Both sides of a robot's wrist fork are open for fitting its bevel gears, and have to be shut grease-tight afterwards.

The fork's side face is flat. From the tilt axis, with x forward, its edge is an arc of radius 41 round the front. It widens to ±55 at x −90 and runs straight to x −182. M4 threads, 9 deep, lie at x −38, ±32 and x −166, ±38. The opening for the gears has radius 38.5 about the tilt axis, which leaves a rim 2.5 wide round the front. On the left side a wire channel 18 wide runs back from it to x −131.

- Inside, a turning wire drum comes within 0.74 mm of the face's plane.
- Outside, the gripper's shell swings past 6.8 mm from that plane.
- Weld spatter and knocks from workpieces.
- Fitters take it off to inspect the gears.
- Two per robot, 2,000 a year.

With 0.74 mm inside and 6.8 outside, this can only be a flat plate with nothing standing proud. I cut it by laser from 4.76 mm 6061-T6, which leaves about 2 mm to the gripper's shell. That thickness also keeps the plate flat on its sealant between screws as much as 128 mm apart, and stands up to knocks. The weakest stretch of the joint is the nose: it reaches 79 mm past the front screws, and the 2.5 mm rim there has no room for another. Only the plate's stiffness and the sealant keep the grease in at that place, so the rim must be clean and fully coated.

The outline is the fork's own, 223 by 110 mm, so no edge sticks out to catch.

Four M4 countersunk screws hold it. Their cones meet the 4.5 mm holes 2.2 mm down, so the heads lie flush and 2.5 mm of plate remains below the cones. Liquid sealant makes the joint, so the plate needs no gasket groove and no milling. It is the same on both sides of its centre line, and one part fits left and right. It is painted after drilling and countersinking.

The part in build123d (millimetres):

```python
"""Wrist cover."""

import math
from build123d import *

def polar(radius, angle, centre=(0, 0)):
    return centre[0] + radius * math.cos(math.radians(angle)), centre[1] + radius * math.sin(math.radians(angle))


def heading(a, b):
    return math.degrees(math.atan2(b[1] - a[1], b[0] - a[0]))


CLEAR = {3: 3.4, 4: 4.5, 5: 5.5, 6: 6.6, 8: 9, 10: 11}
TUBE_D = 110
FORK_COVER = 4.76
FORK_R = 41
FORK_REAR = -182
FORK_TAPER = -90
FORK_COVER_SCREWS = [(x, way * z) for x, z in ((-166, 38), (-38, 32)) for way in (1, -1)]


def belt(circles, grow=0):
    """The outline of a belt round circles (x, y, radius), which are listed anticlockwise."""
    circles = [(x, y, r + grow) for x, y, r in circles]
    pairs = list(zip(circles, circles[1:] + circles[:1]))
    ways = [heading(a, b) - math.degrees(math.acos((a[2] - b[2]) / math.dist(a[:2], b[:2]))) for a, b in pairs]
    edges = []
    for k, (a, b) in enumerate(pairs):
        wrap = (ways[k] - ways[k - 1]) % 360
        if a[2]:
            edges.append(Edge.make_three_point_arc(*(polar(a[2], ways[k - 1] + wrap * f, a) for f in (0, 0.5, 1))))
        edges.append(Edge.make_line(polar(a[2], ways[k], a), polar(b[2], ways[k], b)))
    return Face(Wire(edges))


def pad(face, start, end, draft=0, on=Plane.XY, mode=Mode.ADD):
    """Extrudes an outline from one height to another; with draft it narrows on its way."""
    solid = Solid.extrude(face.moved(Pos(0, 0, start)), (0, 0, end - start))
    if draft:
        walls = [f for f in solid.faces() if abs(f.normal_at().Z) < 0.5]
        solid = solid.draft(walls, Plane(origin=(0, 0, start), z_dir=(0, 0, end - start)), draft)
    add(solid.moved(on.location), mode=mode)


def holes(places, diameter, start, end, on=Plane.XY, mode=Mode.SUBTRACT):
    with Locations(*[on.location * Pos(*at, (start + end) / 2) for at in places]):
        Cylinder(diameter / 2, abs(end - start), mode=mode)


def countersinks(places, diameter, face, way=-1, on=Plane.XY):
    """90 degree cones, this wide at the face."""
    with Locations(*[on.location * Pos(*at, face) * Rot(90 - 90 * way, 0, 0) for at in places]):
        depth = min(0.3 * diameter, 3.5)
        Cone(diameter / 2, diameter / 2 - depth, depth, align=(Align.CENTER, Align.CENTER, Align.MIN), mode=Mode.SUBTRACT)


def fork_side():
    high = TUBE_D / 2
    return belt([(0, 0, FORK_R), (FORK_TAPER, high, 0), (FORK_REAR, high, 0), (FORK_REAR, -high, 0), (FORK_TAPER, -high, 0)])


with BuildPart() as cover:
    pad(fork_side(), 0, FORK_COVER)
    holes(FORK_COVER_SCREWS, CLEAR[4], 0, FORK_COVER)
    countersinks(FORK_COVER_SCREWS, 8.96, FORK_COVER)

result = cover.part
```
